A 190 g laser scanner looks round a robot through a gap at its waist. This part holds it above a level deck plate.

Take the deck's top face under the scanner's axis as datum.
- The scanner's underside sits 59.3 mm up. It has four M3 threads, 40 mm across and 36 mm fore and aft, and its cable leaves at the middle of the underside.
- The deck offers two M4 threads, 18 mm to each side and 54 mm ahead of the axis.
- A bolted round flange covers the deck behind a line 6 mm ahead of the axis. With its bolt heads it is 12.4 mm high.
- A rectangular tube stands 50 mm behind the axis.
- Sag under the scanner's weight: at most 0.2 degrees.
- Make 150 a year.

The bolted flange fills the deck below the scanner, so the part has to stand ahead of it and reach back. That gives a Z: a foot pointing forward, an upright riser, and a top that runs backward. Two bends in one laser-cut blank make it, with no welding.

The sheet is 2.28 mm 5052, 56 mm wide, enough for the scanner's 40 mm hole spacing. The riser's rear face stands 36 mm ahead of the axis, and the top ends 26 mm behind it, well short of the tube.

The scanner's 1.9 N at 37 mm bends the riser by 70 x 59/(70,000 x 55) = 0.001 rad. With the top's own bend that is about 0.08 degrees, within the limit. A 16 mm hole under the scanner's middle lets the cable down.

The part in CadQuery (millimetres):

```python
"""Scanner bracket. z = 0 is the deck's top face; the scanner's axis stands at x = 0, y = -46, and -y points ahead."""

import math
import cadquery as cq

T23 = 2.28
T48 = 4.76
T79 = 7.94
CLEAR = {2.5: 2.9, 3: 3.4, 4: 4.5, 5: 5.5, 6: 6.6}  # clearance holes, ISO 273
SIDES = (-1, 1)
CASTER_H = 73
PLATE_Z = CASTER_H
PLATE_TOP = PLATE_Z + T79
POST_L = 160
DECK_Z = PLATE_TOP + POST_L
DECK_TOP = DECK_Z + T48
SCANNER_Y = -46
SCANNER_Z = 305
SCANNER_HOLES = (40, 36)
SCANNER_RISER_Y, SCANNER_FOOT = -82, [(-18, -100), (18, -100)]


def grid(pitch, centre=(0, 0)):
    """The four corners of a hole pattern."""
    return [(centre[0] + i * pitch[0] / 2, centre[1] + j * pitch[1] / 2) for i in SIDES for j in SIDES]


def bend_radius(t):
    return math.ceil(1.25 * t)


r, height = bend_radius(T23), SCANNER_Z - DECK_TOP
outer = r + T23
root = SCANNER_RISER_Y - outer
front, back = SCANNER_FOOT[0][1] - 8, SCANNER_Y + 26

bracket = (
    cq.Workplane("YZ")
    .moveTo(front, 0)
    .lineTo(root, 0)
    .tangentArcPoint((outer, outer))
    .lineTo(SCANNER_RISER_Y, height - outer)
    .tangentArcPoint((r, r))
    .lineTo(back, height - T23)
    .lineTo(back, height)
    .lineTo(SCANNER_RISER_Y + r, height)
    .tangentArcPoint((-outer, -outer))
    .lineTo(SCANNER_RISER_Y - T23, outer)
    .tangentArcPoint((-r, -r))
    .lineTo(front, T23)
    .close()
    .extrude(56 / 2, both=True)
)

bracket = (
    bracket.faces(">Z")
    .workplane(origin=(0, 0, height))
    .pushPoints(SCANNER_FOOT)
    .hole(CLEAR[4])
    .faces(">Z")
    .workplane(origin=(0, 0, height))
    .pushPoints(grid(SCANNER_HOLES, (0, SCANNER_Y)))
    .hole(CLEAR[3])
    .faces(">Z")
    .workplane(origin=(0, 0, height))
    .pushPoints([(0, SCANNER_Y)])
    .hole(16)
)

result = bracket
```
